The machine is a spraying drone that lands on stubble, and this is the ground rail under one side of it. Measure from the rail's middle.

It mates with:
- two leg fittings centred at ±60 mm, each 26 mm long with a 20.3 mm through bore and an M3 bolt on its centre, 18 degrees off level;
- a rubber foot on each end, with a 19 mm bore that stretches on. Its mouth is at 120 mm and its closed end stops the rail 107 mm further out.

In a hard landing each foot carries 135 N upward, at worst at the rail's very end. Water, mud and farm chemicals surround it. Crews replace rails themselves. The year's need is 600.

A straight round rail with two bolt holes is best cut from standard tube. I use phenolic laminate, 20 mm outside and 17 mm inside, sawn and drilled, which also makes a simple spare.

The outside slides through the leg fittings' 20.3 mm bores and stretches the rubber feet by 1 mm, so these hold without glue. The feet's closed ends set the length at 454 mm.

Bending is worst at the fitting's outer face, 73 mm from the middle. With the load at the very end, 135 N x 154 mm = 20.8 N m. Over 375 mm3 that is 55 MPa, which a drop test must confirm for this laminate.

The 3.4 mm bolt holes run through both walls, 18 degrees off level. There they lie near the height where vertical bending gives no stress, and inside the fittings.

The model, in CadQuery:

```python
"""Skid, along x from one end; its middle is at x = 227. The bolt holes run along y, which lies 18 degrees off level on the machine."""

import cadquery as cq

CLEAR = {3: 3.4, 4: 4.5, 5: 5.5, 6: 6.6}
GEAR_D, GEAR_ID = 20, 17  # bore
SKID_L = 454
LEG_X = 60

holes = (
    cq.Workplane("XZ")
    .pushPoints([(SKID_L / 2 + x, 0) for x in (-LEG_X, LEG_X)])
    .circle(CLEAR[3] / 2)
    .extrude(GEAR_D / 2, both=True)
)

result = (
    cq.Workplane("YZ")
    .circle(GEAR_D / 2)
    .circle(GEAR_ID / 2)
    .extrude(SKID_L)
    .cut(holes)
)
```
